A robot's column must turn 186° each way before it is stopped, so a loose part has to pass the blow from a lug on the column to horns on the base. It turns on a fixed gear case 410 mm across, whose top face is the datum. The column's plate lies 30 mm above this, and screw heads reach to 30 mm below it. In the middle the column's hub comes down to 8 mm above the datum; its radius is 197 mm there and 210 mm at the plate. The lug starts at a radius of 247 mm and reaches 71 mm below the datum. Between radii of 246 and 313 mm there is room further down.

Buffers 55 wide, 80 high and 90 mm long work at a radius of 278 mm. The lug's pair is centred 28 mm below the datum. The pair that meets the horns is centred 118 mm below it and belongs to this part. The lug's buffers have their middles 23° from its centre. The horns stand 90° to each side of the point opposite the lug at rest, and are struck 15° from their middles. Each buffer takes 1.8 kJ over 36 mm. We need 300 a year.

The lug must push this part for 52° after meeting it: 134° + 52° = 186°. That sets the half angle of its dog, to the middle of a buffer, at 90 − 15 − 52 = 23°.

A ring carries the dog. It is bored to 410.3 mm, so it turns freely on the case, and a narrow shoulder rests on the case's top. Its upper face stays 4 mm under the column's plate, which keeps it from climbing off.

The dog is 184 mm tall, because the lug strikes high and the horns stand low. Each buffer averages 1.8 kJ / 36 mm = 50 kN, so the dog is solid from radius 249 to 308 mm. Two M8 threads in each flank hold its buffers.

Grey iron might crack under the blow, and common ductile iron would yield. The lug pushes 90 mm above the horn's buffer, which tips the dog with 50 kN × 90 mm = 4.5 kNm, and with about twice that at the end of the stroke. Each side of the ring then takes 4.5 kNm on a section 37 mm wide and 52 mm high: 4.5 kNm / 16,700 mm³ = 270 MPa, and some 470 MPa with the twist, where common ductile iron yields at 250 to 320 MPa. So the part is of austempered ductile iron of 1,050 MPa, which yields at about 700 MPa, 1.5 times as much as the blow causes. The iron is alloyed with copper, nickel and a little molybdenum, so that even the dog, 59 mm thick, hardens through. The holes are drilled and tapped before the heat treatment, while the iron is soft. The seat is bored afterwards, because the ring grows in the treatment. Ring and dog are sand cast in one piece without a core, with the flanks drafted both ways from a parting line. Only the seat and the holes are machined. Six through holes take the fixture's screws.

The model, in build123d:

```python
"""Trailing ring. z points up from the floor under the robot, so the brief's datum, the top of the gear case, lies at z = 536. The dog lies toward x.
Ductile iron, sand cast and austempered to 1,050 MPa."""

import math
from collections import namedtuple
from functools import cache
from typing import NamedTuple
from build123d import *

PITCH = {3: 0.5, 4: 0.7, 5: 0.8, 6: 1, 8: 1.25, 10: 1.5, 12: 1.75, 16: 2, 20: 2.5, 24: 3}  # ISO 261
FINE_PITCH = {10: 1, 12: 1.5, 16: 1.5, 20: 1.5, 24: 1.5}  # of plugs, oil fittings and cable glands
CLEARANCE = {3: 3.4, 4: 4.5, 5: 5.5, 6: 6.6, 8: 9, 10: 11, 12: 13.5, 16: 17.5, 20: 22, 24: 25}  # ISO 273
CAP_HEAD = {3: (5.5, 2.5), 4: (7, 3), 5: (8.5, 4), 6: (10, 5), 8: (13, 6), 10: (16, 8), 12: (18, 10), 16: (24, 14), 20: (30, 17)}  # ISO 4762: head, key
WASHERS = {8: (15, 1.6), 12: (20, 2), 16: (28, 2.5)}  # ISO 7092, 300 HV, under heads that bear on aluminium or on a slot
STOCK, DRAFT, LEAD, EDGE, CORNER = 3, 1.5, 1, 0.5, 10
END_PLAY = 0.05
AXES = {"+X": ((1, 0, 0), (0, 1, 0)), "-X": ((-1, 0, 0), (0, 1, 0)), "+Y": ((0, 1, 0), (1, 0, 0)),
        "-Y": ((0, -1, 0), (1, 0, 0)), "+Z": ((0, 0, 1), (1, 0, 0)), "-Z": ((0, 0, -1), (1, 0, 0))}


def facing(way, x=0, y=0, z=0, turn=0):
    """The plane through x, y, z that looks that way, turned about its normal."""
    normal, across = AXES[way]
    return Plane(Plane((x, y, z), across, normal).location * Rot(0, 0, turn))


def beside(plane, u, v, turn=0):
    return Plane(plane.location * Pos(u, v) * Rot(0, 0, turn))


def polar(r, angle):
    return r * math.cos(math.radians(angle)), r * math.sin(math.radians(angle))


def circle_of(count, d, start=0):
    return [polar(d / 2, start + 360 * k / count) for k in range(count)]


def oblong(x0, x1, y0, y1, r=0):
    return [(x0, y0, r), (x1, y0, r), (x1, y1, r), (x0, y1, r)]


class Holes(NamedTuple):
    """Holes that go down from a plane. kind: drill, tap, ream, sink (a counterbore), or bore (the last cut of a seat). relief: how far the drill goes past the reamer."""
    plane: Plane
    points: list
    d: float
    depth: float
    kind: str = "drill"
    countersink: float = 0
    relief: float = 0
    fine: bool = False

    @property
    def pitch(self):
        return (FINE_PITCH if self.fine else PITCH)[self.d]

    @property
    def drilled(self):
        """The drill's diameter, and the depth of its full diameter."""
        if self.kind == "tap":
            return self.d - self.pitch, self.depth + 2 * self.pitch
        return self.d - (0 if self.kind != "ream" else 0.25 if self.d > 13 else 0.15), self.depth + self.relief

    @property
    def places(self):
        return [self.plane.location * Pos(*p) for p in self.points]


class Seat(NamedTuple):
    """A round face, recess or bore, machined from height down to its floor, between inner and d. mouth: where its lead-in lies."""
    floor: Plane
    d: float
    height: float = STOCK
    inner: float = 0
    mouth: float = 0


class Undercut(NamedTuple):
    """A groove or back face, cut by a disc cutter that goes in through a bore."""
    floor: Plane
    d: float
    height: float
    bore: float


class Pad(NamedTuple):
    """An oblong face or pocket, machined from height down to its floor."""
    floor: Plane
    w: float
    h: float
    height: float = STOCK


class Bolts(NamedTuple):
    """A pattern of screws: their heads bear on seat, and their thread begins grip below it."""
    seat: Plane
    points: list
    d: float
    length: float
    grip: float
    head: str = "Screw"
    washers: bool = False

    def at(self, place):
        return self._replace(seat=Plane(place * self.seat.location))

    def clear(self, sink=0):
        across, under = WASHERS[self.d] if self.washers else (CAP_HEAD[self.d][0] + 1, 0)
        sinks = [Holes(self.seat.offset(sink), self.points, across + 1, sink + under, "sink")] if sink else []
        return sinks + [Holes(self.seat.offset(-under), self.points, CLEARANCE[self.d], self.grip - under + 1)]

    def tapped(self, through=0):
        return [Holes(self.seat.offset(-self.grip), self.points, self.d, (through or self.length - self.grip) + 2 * PITCH[self.d], "tap")]

    @property
    def places(self):
        return [self.seat.location * Pos(*p) for p in self.points]


Reducer = namedtuple("Reducer", "output journal flange body length flange_from flange_to hollow rear rear_length", defaults=[0, 0])
MAIN_REDUCER = Reducer(350, 330, 480, 410, 195, 60, 90, 70)
CASE_FROM = 14
A1_FACE = 550
A1_LUG_ANGLE = -72
A1_LUG_HALF = 23
DOG_HALF = 23
A1_STOP_R, DOG_IN, DOG_OUT, DOG_LOW, HORN_TOP, A1_LUG_LOW = 278, 249, 308, 378, 458, 465
TRAIL_SEAT, TRAIL_LOW, TRAIL_PART, TRAIL_TOP = A1_FACE - CASE_FROM + END_PLAY, 510, 542, 562
TRAILING_RING = [(199, TRAIL_PART), (199.5, TRAIL_SEAT - STOCK), (201, TRAIL_LOW), (242, TRAIL_LOW, 2), (243, TRAIL_PART), (242, TRAIL_TOP, 2), (212, TRAIL_TOP, 2), (204, TRAIL_PART, 2)]
DOG = [(230, TRAIL_LOW), (DOG_IN, TRAIL_LOW, 4), (DOG_IN + 3, DOG_LOW, 3), (DOG_OUT - 4, DOG_LOW, 3), (DOG_OUT, TRAIL_PART), (DOG_OUT - 1, TRAIL_TOP, 3), (230, TRAIL_TOP)]
BLOCK_BUFFER_H = 80
BLOCK_BUFFER_L = 90
BLOCK_BUFFER_BOLTS = Bolts(facing("+Z", z=10), [(0, -22), (0, 22)], 8, 25, 10)


def stop_flank(half, side, lean, turn=0):
    """A flank of the lug, the dog or a horn; it looks down by lean. half: the angle to the middle of a buffer that touches it, so the flank lies half a buffer's length short of that."""
    return Plane(Rot(0, 0, turn + side * half) * Pos(A1_STOP_R, -side * BLOCK_BUFFER_L / 2, TRAIL_PART) * Rot(-side * (90 + lean), 0, 0))


DOG_SEATS, LUG_SEATS = ([beside(stop_flank(half, side, DRAFT, turn), 0, side * (TRAIL_PART - middle)).location for side in (1, -1)]
                        for half, turn, middle in ((DOG_HALF, 0, HORN_TOP - BLOCK_BUFFER_H / 2), (A1_LUG_HALF, A1_LUG_ANGLE, A1_LUG_LOW + BLOCK_BUFFER_H / 2 + 3)))


def outline(plane, corners):
    """A closed sketch through corners (u, v) or (u, v, radius); a number gives a circle of that diameter."""
    if not isinstance(corners, list):
        return Face(Wire.make_circle(corners / 2, plane))
    if sum(a[0] * b[1] - a[1] * b[0] for a, b in zip(corners, corners[1:] + corners[:1])) < 0:
        corners = corners[::-1]
    points, bends = [Vector(c[0], c[1]) for c in corners], []
    for k, (p, corner) in enumerate(zip(points, corners)):
        r = corner[2] if len(corner) > 2 else 0
        a, b = (points[k - 1] - p).normalized(), (points[(k + 1) % len(points)] - p).normalized()
        half = math.acos(max(-1, a.dot(b))) / 2
        bends.append([p + a * (r / math.tan(half)), p + (a + b).normalized() * (r / math.sin(half) - r), p + b * (r / math.tan(half))] if r else [p])
    edges = []
    for bend, following in zip(bends, bends[1:] + bends[:1]):
        if len(bend) > 1:
            edges.append(Edge.make_three_point_arc(*bend))
        if (following[0] - bend[-1]).length > 1e-6:
            edges.append(Edge.make_line(bend[-1], following[0]))
    return Face(Wire(edges)).transform_shape(plane.reverse_transform)


def profile(plane, corners):
    """The half section (radius, height above the plane) of a round body, and its axis."""
    return outline(Plane(plane.origin, plane.x_dir, -plane.y_dir), corners), Axis(plane.origin, plane.z_dir)


def cuts(*features):
    """What the tools take away for these Holes, Seats, Undercuts and Pads."""
    solids = []
    for f in features:
        if isinstance(f, Pad):
            solids.append(Solid.extrude(outline(f.floor, oblong(-f.w / 2, f.w / 2, -f.h / 2, f.h / 2, CORNER)), f.floor.z_dir * f.height))
            continue
        if isinstance(f, Undercut):
            half, planes = oblong(0, f.d / 2, 0, f.height), [f.floor]
        elif isinstance(f, Seat):
            r, top = f.d / 2, max(f.height, f.mouth + EDGE)
            wall = [(r, f.mouth - LEAD), (r + LEAD, f.mouth), (r + LEAD, top)] if f.mouth else [(r, top)]
            half, planes = [(f.inner / 2, 0), (r, 0), *wall, (f.inner / 2, top)], [f.floor]
        else:
            core, deep = f.drilled
            point = 0 if f.kind in ("sink", "bore") else core / 2 / math.tan(math.radians(59))
            mouth = [(f.countersink / 2, 0), (f.d / 2, (f.d - f.countersink) / 2)] if f.countersink else [(f.d / 2, 0)]
            below = [(core / 2, -f.depth), (core / 2, -deep)] if deep > f.depth else []
            half, planes = [(0, 0), *mouth, (f.d / 2, -f.depth), *below, (0, -deep - point)], [Plane(p) for p in f.places]
        solids += [Solid.revolve(face, 360, axis) for face, axis in (profile(plane, half) for plane in planes)]
    return solids


def stop_wedge(section, half, leans, turn=0):
    """A sector with this section, between flanks that the block buffers meet squarely."""
    with BuildPart() as wedge:
        revolve(*profile(facing("+Z", turn=turn - half), section), 2 * half)
        for flank in (stop_flank(half, side, lean, turn) for side in (1, -1) for lean in leans):
            split(bisect_by=flank, keep=Keep.BOTTOM)
    return wedge.part


@cache
def trailing_ring_casting():
    with BuildPart() as ring:
        revolve(*profile(facing("+Z", turn=180), TRAILING_RING))
        add(stop_wedge(DOG, DOG_HALF, [DRAFT, -DRAFT]))
    return ring.part


TRAILING_RING_WORK = {"holes": [Holes(facing("+Z", z=TRAIL_TOP), circle_of(6, 454, 30), 8, TRAIL_TOP - TRAIL_LOW + 1),  # for the fixture's screws
                                *(BLOCK_BUFFER_BOLTS.at(seat).tapped()[0] for seat in DOG_SEATS)],
                      "seat": [Seat(facing("-Z", z=TRAIL_SEAT), MAIN_REDUCER.body + 0.3, TRAIL_SEAT - TRAIL_LOW, 370, TRAIL_SEAT - TRAIL_LOW)]}  # the seat is bored after the heat treatment, the holes are made before it


def across(x, half, angle):
    return (x, half), (x, -half), angle


blank = trailing_ring_casting()
work = TRAILING_RING_WORK

with BuildPart() as piece:
    add(blank)
    for features in work.values():
        add(cuts(*features), mode=Mode.SUBTRACT)

result = piece.part
```
